We need the lower left member of the stand under a wheeled clean-air bench. It runs front to back and passes the bench's weight from two legs to two casters.

Measure from the stand's front face and from this member's underside.
- The side frame is 680 mm deep. Its legs are 30 mm square steel tubes, 1.5 mm thick, flush with the frame's front and rear.
- Caster stems stand at 55 and 625 mm. Each is held in a 70 x 25 x 6 mm steel plate against the underside. The plate's M10 nut has a 13 mm barrel that bulges when set and reaches 18 mm above the plate.
- A 30 mm square tube lies against the inner face. Its M8 bolts arrive at 350 and 550 mm, 15 mm up, and reach 16.4 mm in. Only that side is accessible.

One caster pushes up with at most 530 N, and its wheel may touch the floor 27 mm from the stem's axis. Used indoors and wiped wet. 1,000 a year.

The legs are 30 x 1.5 mm square steel tube, so I use the same stock: the faces run flush and the corners can be welded. It is sawn to 680 mm with 45 degree ends, which leaves no open tube end at the corners. Powder coat keeps wet wiping from rusting it.

Two 20 mm holes in the underside let the caster nuts bulge behind their plates without touching the rail. The rail is weakest there, with a section modulus of about 851 mm³ if the plate is ignored. The lever from the leg's centre is 55 - 15 + 27 = 67 mm, so the stress is at most 530 x 67 / 851 = 42 MPa, against a yield of 235.

A 1.5 mm wall holds little more than one turn of M8 thread, so the inner face takes two rivet nuts. Their holes are 11.2 mm, which leaves room for the coat round an 11 mm nut. They are countersunk so that the nuts lie flush and the two tubes meet face to face.

CAD program (build123d, mm):

```python
"""Left bottom rail, along x from the stand's front face; +y is up, +z is inward, and the underside is at y = -15."""

from math import radians, tan
from build123d import *

TUBE, WALL, TUBE_R = 30, 1.5, 1.5  # square tube
HALF = TUBE / 2
RIVET_NUT = {5: 7.2, 8: 11.2, 10: 13.2}  # 0.2 over the nominal hole, for the powder coat; the nut swells to fill it
RIVET_NUT_HEAD = 0.8
DEPTH = 680
FOOT_D = 400
BOLT_END = 100
FOOT_BOLTS = (BOLT_END, FOOT_D - BOLT_END)
Y_FOOT = DEPTH - TUBE - FOOT_D
Y_CASTERS = (55, DEPTH - 55)
CASTER_STEM = 10
OUTSIDE = (0, -1, 0)
RIGHT = (0, 0, 1)


def tube(start, end, mitres=(0, 0), drilled=(), nuts=()):
    """drilled: (x, face, diameter); nuts: (x, y, face, thread) of countersunk rivet nuts."""
    with BuildPart() as piece:
        with BuildSketch(Plane.YZ.offset(start - TUBE)):
            RectangleRounded(TUBE, TUBE, TUBE_R)
            Rectangle(TUBE - 2 * WALL, TUBE - 2 * WALL, mode=Mode.SUBTRACT)
        extrude(amount=end - start + 2 * TUBE)
        split(bisect_by=Plane((start, 0, 0), z_dir=(1, -tan(radians(mitres[0])), 0)))
        split(bisect_by=Plane((end, 0, 0), z_dir=(-1, tan(radians(mitres[1])), 0)))
        for x, face, d in drilled:
            with Locations(Plane(Vector(x, 0, 0) + Vector(face) * HALF, z_dir=face)):
                Hole(d / 2, 2 * WALL)
        for x, y, face, thread in nuts:
            with Locations(Plane(Vector(x, y, 0) + Vector(face) * HALF, z_dir=face)):
                CounterSinkHole(RIVET_NUT[thread] / 2, RIVET_NUT[thread] / 2 + RIVET_NUT_HEAD, 2 * WALL, 90)
    return piece.part


def mitred(length, drilled=(), nuts=()):
    return tube(HALF, length - HALF, (45, -45), drilled, nuts)


face = RIGHT

result = mitred(DEPTH, [(y, OUTSIDE, 2 * CASTER_STEM) for y in Y_CASTERS], [(Y_FOOT + y, 0, face, 8) for y in FOOT_BOLTS])
```
